Six small syrup pumps stand in a closed cabinet and need an upright wall to hang on. Datum: inner face of one side wall y = 0, top of the cabinet floor z = 0.

- The cabinet is 420 mm wide inside and 423.5 mm high, with upper corners of radius 13.5 mm. Floor and case are sheet steel and are painted after joining.
- Pump axes: y = 98.5, 208.5 and 318.5 mm, at z = 277 and 357 mm.
- Each pump has a 3 mm flange with two holes for M3, 24 mm either side of its axis in y. Its motor, 28 mm in diameter and 48 mm long, points through the wall.
- A pump weighs 110 g. It must come off from the front alone.
- Syrup may drip on the wall.
- 120 a year.

The load is only about 1 N a pump, so access and threads decide this wall. It is a flat plate of DC01 steel, cut by laser, welded to floor and case, and then powder coated with them.

I use 2 mm sheet. That gives an M3 thread four turns, so a pump is unscrewed from the front with no nut behind. Thinner sheet of 1.5 mm would leave three.

Each motor passes a 30 mm hole, with 1 mm all round. The twelve screw holes are tapped in a jig. They are plugged before the wall is coated, since powder in an M3 thread would jam the screw.

The outline follows the case with 0.1 mm of play at sides and top. The case therefore slides down over the plate, which squares it for welding. Its upper corners have a radius of 13.4 mm to suit. No folds are needed, since three edges are held by the case and the fourth by the floor.

CAD program (CadQuery, mm):

```python
"""Bulkhead, drawn flat: x is the brief's y + 1.5, y is the brief's z + 1023, and the pumps sit on the face at z = 2."""

import cadquery as cq

SHEET, THICK, PLATE = 1.5, 2, 3  # skins; sheet that is tapped; floors and brackets
SIDES = (-1, 1)
DECK = 1000
BASE, SOFT_R = DECK + 20, 15  # underside of the housings on their spacers; their rounded edges
PUMP_CASE = (220, 423)
PUMP_CASE_TOP = 1448
PUMPS = [(y, z) for z in (1300, 1380) for y in (100, 210, 320)]
PUMP_SCREW = 24

inset = SHEET + 0.1  # the end plate fits inside the housing
low = BASE + PLATE

screws = [(y + s * PUMP_SCREW, z) for y, z in PUMPS for s in SIDES]

result = (
    cq.Workplane("XY")
    .box(PUMP_CASE[1] - 2 * inset, PUMP_CASE_TOP - inset - low, THICK, centered=False)
    .translate((inset, low, 0))
    .edges("|Z and >Y")
    .fillet(SOFT_R - inset)
    .faces(">Z")
    .workplane(origin=(0, 0, 0))
    .pushPoints(PUMPS)
    .hole(30)
    .pushPoints(screws)
    .hole(3)
)
```
